- Links a rail carriage to its drive belt and carries a sprung probe arm.
- Datum: the middle of the carriage's downward seat; x across the rail, z up.
- Carriage: 20 mm wide, four M3 threads, 15 mm apart in x and 16 mm along the rail.
- Rail bar: x -10 to 18, underside at z 10.
- Belt: 9 mm wide, its back at x 19.1, centred at z 22.7; peak pull 74 N. A toothed jaw clamps it with two M2.5 screws at z 31, 9 mm apart along the rail.
- Home sensor: looks down from z 36.7 at x 27; range 1.5 mm.
- Two cheeks, 24.4 mm apart, hold the arm. On each: M3 screws at (0, -4.5) and (12, -10), 2.5 mm dowels at (12, -3.5) and (2, -10.5).
- Arm spring: 8 mm outside, along x at z -6.7, 84 N, fitted last from behind.
- The pipe is at z -31. Wet.
- 20 a year.

The piece has to get from under the rail to the belt beside it, so its side view is a stepped hook. A block, 35.5 mm long and 13.5 mm high, hangs under the carriage. A 4.5 mm riser passes the carriage 1 mm from its side, a 5 mm bridge runs 1 mm below the rail bar, and a 4 mm upright stands against the belt's back.

All of it is milled from one piece of 6061, so no joint lies between the belt's clamp and the cheeks' seats. The steps are cut from above and from the front, which leaves their corners sharp.

A lip on top of the upright reaches out under the home sensor, 0.7 mm below it.

The block is 24.4 mm wide and spaces the cheeks. An 8.5 mm bore runs through it for the spring, with an M10 thread 12 mm deep at the back. A screw plug there loads the spring after the arm is in. The four carriage screws pass up on either side of that bore.

The part in CadQuery (millimetres):

```python
"""Slide. Hangs under the rail's carriage; its upright backs the belt, and the lip on top trips the home sensor.
The brief's datum lies here at x -24, y -18, z 43; the axes run the same way."""

import math
import cadquery as cq

BELT = (3, 0.8, 0.38, [(0.35, 1.15), (0.85, 0.6), (1.1, 0)])
CROSS_X = -20
CROSS_TEETH = 30
CROSS_R = CROSS_TEETH * BELT[0] / (2 * math.pi)
BAR_Z = (53, 58)
RAIL_X = -24
RUNNER_H = 10
RUNNER_HOLES = (15, 16)
SLIDE_Y, SLIDE_W, SLIDE_X, SLIDE_Z, BRIDGE_Z, FLAG = -18, 24.4, (-44, -8.5), 29.5, (47, 52), (6, 76.5, 79)
SLIDE_TOP = BAR_Z[0] - RUNNER_H
JAW_T = 4
JAW_SCREW_Z = 74
CHEEK_T = 3
ARM_SPRING_Z = 36.3
ARM_SPRING_X = (-34, -1.5)
SPRING_PLUG, CHEEK_DOWEL, CHEEK_DOWEL_SPOTS = (10, 10), (2.5, 6), [(-12, 39.5), (-22, 32.5)]
PITCH = {2.5: 0.45, 3: 0.5, 4: 0.7, 5: 0.8, 6: 1, 10: 1.5}
CLEAR = {2.5: 2.9, 3: 3.4, 4: 4.5, 5: 5.5, 6: 6.6}
DOWEL_PRESS = 0.02

BELT_BACK_X = CROSS_X + CROSS_R + BELT[1]
CHEEK_SPOTS = [(RAIL_X, SLIDE_TOP - 4.5), (SLIDE_X[1] - 3.5, SLIDE_Z + 3.5)]


def drilled(spots, d, depth):
    """Holes (x, z) into the near side."""
    return cq.Workplane("XZ", origin=(0, SLIDE_Y - SLIDE_W / 2, 0)).pushPoints(spots).circle(d / 2).extrude(-depth)


def tapped(spots, m, depth):
    """A blind thread, with three pitches of core hole under it."""
    pitch = PITCH[m]
    return drilled(spots, m - pitch, depth + 3 * pitch).union(drilled(spots, m, depth))


SPRING_BORE = SPRING_PLUG[0] - PITCH[SPRING_PLUG[0]]

(back, front), face = SLIDE_X, BELT_BACK_X + JAW_T
slide = (
    cq.Workplane("XZ", origin=(0, SLIDE_Y + SLIDE_W / 2, 0))
    .polyline([(back, SLIDE_Z), (front, SLIDE_Z), (front, BRIDGE_Z[0]), (face, BRIDGE_Z[0]), (face, FLAG[1]), FLAG[:2], FLAG[::2], (BELT_BACK_X, FLAG[2]),
               (BELT_BACK_X, BRIDGE_Z[1]), (front - 4.5, BRIDGE_Z[1]), (front - 4.5, SLIDE_TOP), (back, SLIDE_TOP)])
    .close()
    .extrude(SLIDE_W)
    # the spring goes in last, and a plug draws it up
    .copyWorkplane(cq.Workplane("ZY", origin=(back, 0, 0)))
    .pushPoints([(ARM_SPRING_Z, SLIDE_Y)])
    .cboreHole(SPRING_BORE, SPRING_PLUG[0], ARM_SPRING_X[0] - back + 2, front - back)
    # runner screws
    .copyWorkplane(cq.Workplane("XY", origin=(RAIL_X, SLIDE_Y, SLIDE_TOP)))
    .rarray(*RUNNER_HOLES, 2, 2)
    .hole(CLEAR[3], SLIDE_TOP - SLIDE_Z)
    # jaw screws
    .copyWorkplane(cq.Workplane("YZ", origin=(face, SLIDE_Y, JAW_SCREW_Z)))
    .pushPoints([(-4.5, 0), (4.5, 0)])
    .hole(CLEAR[2.5], JAW_T)
)

# cheek screws and dowels, the same on both sides
cheek_screws = tapped(CHEEK_SPOTS, 3, 5.5)
cheek_dowels = drilled(CHEEK_DOWEL_SPOTS, CHEEK_DOWEL[0] - DOWEL_PRESS, CHEEK_DOWEL[1] - CHEEK_T)
for holes in (cheek_screws, cheek_dowels):
    slide = slide.cut(holes).cut(holes.mirror("XZ", (0, SLIDE_Y, 0)))

result = slide
```
